A grill grate is kept shut by a piece that slides along its two handles and holds them together at any food thickness. The upper handle has 5 mm shanks at ±25 mm from the centre line; the lower has 5 mm shanks at ±24 mm and a rounded tip, which must enter the piece from the grid side. Food spreads the handles with an estimated 25 N. Drawn back, the piece sits on the upper handle alone, in 13 mm of straight shank before a grip 87 mm wide that must stop it. It must stay where it is put, even on an empty grate, and be moved with a glove. It is fitted over the upper handle's open rear ends. Yearly need: 50,000.

A closed shape that grips by its own spring needs no catch. I bend 2.5 mm S355 wire into a flat loop whose ends lap by 14 mm on top, side by side, and plate it with zinc. It takes 5.5 mm of the handle's length.

The inside is 14 mm high: two shanks and 4 mm of play, so that the lower tip enters easily. The upper corners fit round the upper shanks, 55 mm apart outside, and the 87 mm grip stops the loop. The sides lean in 4° below, which keeps the mouth down towards the tip. They are shown as they sit; each is bent 1.5° further in, about 0.7 mm for the pair at the shanks, and so presses on them.

At 25 N, each side takes 12.5 N about 4 mm from the shank's centre, which adds 33 MPa to the stress from that spring. The friction hold is to be tested.

The part in CadQuery (millimetres):

```python
"""Locking slide."""

from math import radians, sin, tan
import cadquery as cq

ROD_D = 2.5  # the slide's wire
HANDLE_D = 5
END_CHAMFER = 0.4
PITCH = 25
SLIDE_LEAN = 4  # the sides lean in below the upper handle and seat the slide on it, mouth down
SLIDE_PLAY = 4  # under the two handles; food spreads them until they bear on the slide
SLIDE_HEIGHT = 2 * HANDLE_D + SLIDE_PLAY + ROD_D
SLIDE_R = (HANDLE_D + ROD_D) / 2
SLIDE_LAP = 14
SLIDE_PITCH = 3
SLIDE_TOP_Y = PITCH + SLIDE_R * tan(radians(45 + SLIDE_LEAN / 2))  # the upper corners lie round the upper handle's shanks
SLIDE_LOW_Y = SLIDE_TOP_Y - SLIDE_HEIGHT * tan(radians(SLIDE_LEAN))
SLIDE = ([(x, y, SLIDE_R - drop * SLIDE_HEIGHT) for x, y, drop in
          [(0, -SLIDE_LAP, 0), (0, SLIDE_TOP_Y, 0), (0, SLIDE_LOW_Y, 1),
           (SLIDE_PITCH, -SLIDE_LOW_Y, 1), (SLIDE_PITCH, -SLIDE_TOP_Y, 0), (SLIDE_PITCH, 0, 0)]], [SLIDE_R] * 4)


def bent_wire(d, corners, radii):
    points = [cq.Vector(*corner) for corner in corners]
    edges = []
    start = points[0]
    for before, corner, after, radius in zip(points, points[1:], points[2:], radii):
        u = (before - corner).normalized()
        v = (after - corner).normalized()
        half = u.getAngle(v) / 2
        setback = radius / tan(half)
        bend_start = corner + u * setback
        bend_mid = corner + (u + v).normalized() * (radius / sin(half) - radius)
        bend_end = corner + v * setback
        edges.append(cq.Edge.makeLine(start, bend_start))
        edges.append(cq.Edge.makeThreePointArc(bend_start, bend_mid, bend_end))
        start = bend_end
    edges.append(cq.Edge.makeLine(start, points[-1]))
    path = cq.Wire.assembleEdges(edges)

    return (
        cq.Workplane(cq.Plane(origin=points[0], normal=points[1] - points[0]))
        .circle(d / 2)
        .sweep(path, transition="transformed")
        .faces("%PLANE")
        .edges()
        .chamfer(END_CHAMFER)
    )


result = bent_wire(ROD_D, *SLIDE)
```
